The forearm of a welding robot turns on a motor that sits inside a round aluminium barrel at the elbow, and this cover closes the barrel's rear end. Measured from that end face and the barrel's axis, the barrel is Ø138 outside and Ø122 inside and has four M5 threads on Ø124, in Ø16 bosses that stand into the bore, and a 1 mm rubber ring seals the joint to IP54. Motor leads at 220 V run inside the barrel. The cover has to take knocks from workpieces and spatter, come off from behind when the motor is changed, and leave no screw heads standing out; 400 a year.

Only four threads hold the joint, 97 mm apart round the circle, so the rim between them must be stiff enough to press the rubber. A casting in A356 gives a rim about 16 mm wide at little cost, as the pattern is small and simple. The face is then milled flat and the cover painted.

The cover is 18 mm high with a rounded outer edge, which sheds knocks. Inside it is hollowed 13 mm deep, which leaves a 5 mm roof.

At each screw an 11 mm wide notch, open to the edge, is milled down to a 7 mm thick ear. An M5 head is 5 mm high and, on its 0.6 mm washer, ends at 12.6 mm, well below the top. About 4 mm of wall stays between notch and hollow, so the notches don't break the seal.

Painted and set on rubber, the cover would have no sure path to earth under plain screw heads, and a chafed lead could make it live. So a serrated lock washer M5, 10 mm across and 0.6 mm thick when pressed flat, goes under each head. It bites through the paint and joins the cover, by way of the screw, to the barrel, which an earth core in the motor leads keeps safe. Its teeth are on the inside, where the 8.5 mm head presses on them. With the ear, the pressed rubber and the washer taking 8.4 mm, an M5 x 16 screw has 7.6 mm left for the barrel's thread. New washers go in whenever the cover has been off.

The model, in FreeCAD:

```python
"""Rear cover. z = 0 is its milled face, which the pressed rubber holds 0.8 mm off the barrel's end face; z points away from the barrel."""

import math
import FreeCAD as App
import Part
from FreeCAD import Vector


def circle_of(pcd, count, start=0):
    angles = [math.radians(start + 360 * k / count) for k in range(count)]
    return [(pcd / 2 * math.cos(a), pcd / 2 * math.sin(a)) for a in angles]


CLEAR = {5: 5.5}

BARREL_D = 138
REAR_SCREWS, REAR_COVER_HEIGHT, REAR_COVER_BORE, REAR_COVER_EAR = circle_of(124, 4), 18, 106, 7
REAR_NOTCH_D = 11  # each takes a 10 mm serrated washer under the head, which earths the cover


def round_edges(shape, radius, above):
    """Rounds the circular edges that lie above a height."""
    edges = [e for e in shape.Edges if isinstance(e.Curve, Part.Circle) and e.CenterOfMass.z > above]
    return shape.makeFillet(radius, edges)


def rear_cover_skin():
    shoulder = REAR_COVER_HEIGHT - 6
    side = Part.makeCone(BARREL_D / 2, (BARREL_D - 2) / 2, shoulder)
    top = Part.makeCone((BARREL_D - 2) / 2, (BARREL_D - 16) / 2, 6, Vector(0, 0, shoulder))
    return round_edges(side.fuse(top).removeSplitter(), 6, 1)


def rear_cover_room():
    room = Part.makeCone((REAR_COVER_BORE + 0.6) / 2, (REAR_COVER_BORE - 2) / 2, REAR_COVER_HEIGHT - 5 + 4, Vector(0, 0, -4))
    return round_edges(room, 5, 0)


def rear_notch(x, y, angle):
    """Round-ended notch for a screw's head, sunk from the top and open to the edge."""
    r = REAR_NOTCH_D / 2
    a, b = Vector(0, r, 0), Vector(0, -r, 0)
    c, d = Vector(REAR_NOTCH_D, -r, 0), Vector(REAR_NOTCH_D, r, 0)
    outline = Part.Wire([
        Part.Arc(a, Vector(-r, 0, 0), b).toShape(),
        Part.LineSegment(b, c).toShape(),
        Part.LineSegment(c, d).toShape(),
        Part.LineSegment(d, a).toShape(),
    ])
    notch = Part.Face(outline).extrude(Vector(0, 0, REAR_COVER_HEIGHT - REAR_COVER_EAR))
    place = App.Placement(Vector(x, y, REAR_COVER_EAR), App.Rotation(Vector(0, 0, 1), angle))
    return notch.transformed(place.toMatrix())


cover = rear_cover_skin().cut(rear_cover_room())
for k, (x, y) in enumerate(REAR_SCREWS):
    cover = cover.cut(rear_notch(x, y, 90 * k))
    cover = cover.cut(Part.makeCylinder(CLEAR[5] / 2, REAR_COVER_EAR, Vector(x, y, 0)))

result = cover.removeSplitter()
Part.show(result)
```
